- Stops a small gearmotor from turning; the motor otherwise hangs freely on the shaft it drives.
- Datum: the shaft's axis, at the face of a steel web the shaft comes through.
- A bush 23 across stands 5 proud of the web.
- Motor face: 44 × 34, with two M4 screws coming through the motor at (17, 12) and (-17, -12), reaching 4 beyond its face.
- Anchor: a shoulder screw in the web, 60 above the axis, 6 diameter, with 10 between web and head.
- Motor torque: 12 N m stalled.
- The shaft can tilt 1.2° under a blow, and the motor must follow it without strain.
- 80 a year, indoors.

Only rotation may be held; tilt and run-out must stay free. So the anchor works in a slot that points at the shaft. It is 6.3 wide on a 6 mm shoulder, which holds the torque with little play, and 10.3 long, which leaves 2 mm each way along the arm.

Plate of 4 mm, set 2 mm off the web, has room under the screw's head. A tilt of 1.2° moves it 1.3 mm at the anchor, so it touches neither. That thickness also matches the reach of the M4 screws, which thread into it.

At 60 mm, 12 N m is 200 N. The 24 mm wide upright sees about 21 MPa at its root. A 27 mm hole clears the bush by 2 mm all round. S355, laser cut and tapped, zinc plated with the threads masked.

The part in FreeCAD (millimetres):

```python
"""Stop arm. The stop motor's torque arm; y is up.

Origin on the shaft's axis, at the arm's face toward the web, 2 mm off the web; z points away from the web.
"""

import FreeCAD as App
import Part
from FreeCAD import Vector

STOP_BUSH_D = 23
STOP_MOTOR_SCREW = (17, 12)
STOP_ARM = 60
STOP_ARM_T = 4
STOP_ARM_PLAY = 0.3
ANCHOR_D = 6
SIDES = (1, -1)


def diagonal(dx, dy):
    return [(k * dx, k * dy) for k in SIDES]


def holes(d, points=((0, 0),)):
    """Through holes along z."""
    return [Part.makeCylinder(d / 2, STOP_ARM_T + 2, Vector(x, y, -1)) for x, y in points]


def slot(length, width, y):
    """Through slot along y, length between its end centres."""
    r = width / 2
    low, high = y - length / 2, y + length / 2
    wire = Part.Wire([
        Part.LineSegment(Vector(r, low, -1), Vector(r, high, -1)).toShape(),
        Part.Arc(Vector(r, high, -1), Vector(0, high + r, -1), Vector(-r, high, -1)).toShape(),
        Part.LineSegment(Vector(-r, high, -1), Vector(-r, low, -1)).toShape(),
        Part.Arc(Vector(-r, low, -1), Vector(0, low - r, -1), Vector(r, low, -1)).toShape(),
    ])
    return Part.Face(wire).extrude(Vector(0, 0, STOP_ARM_T + 2))


arm = Part.makeBox(48, 38, STOP_ARM_T, Vector(-24, -19, 0))
arm = arm.fuse(Part.makeBox(24, STOP_ARM + 14, STOP_ARM_T, Vector(-12, 0, 0))).removeSplitter()
arm = arm.makeFillet(4, [e for e in arm.Edges if e.BoundBox.ZLength > STOP_ARM_T / 2])
arm = arm.cut(slot(4, ANCHOR_D + STOP_ARM_PLAY, STOP_ARM))
arm = arm.cut(holes(STOP_BUSH_D + 4) + holes(4, diagonal(*STOP_MOTOR_SCREW)))

result = arm
Part.show(result)
```
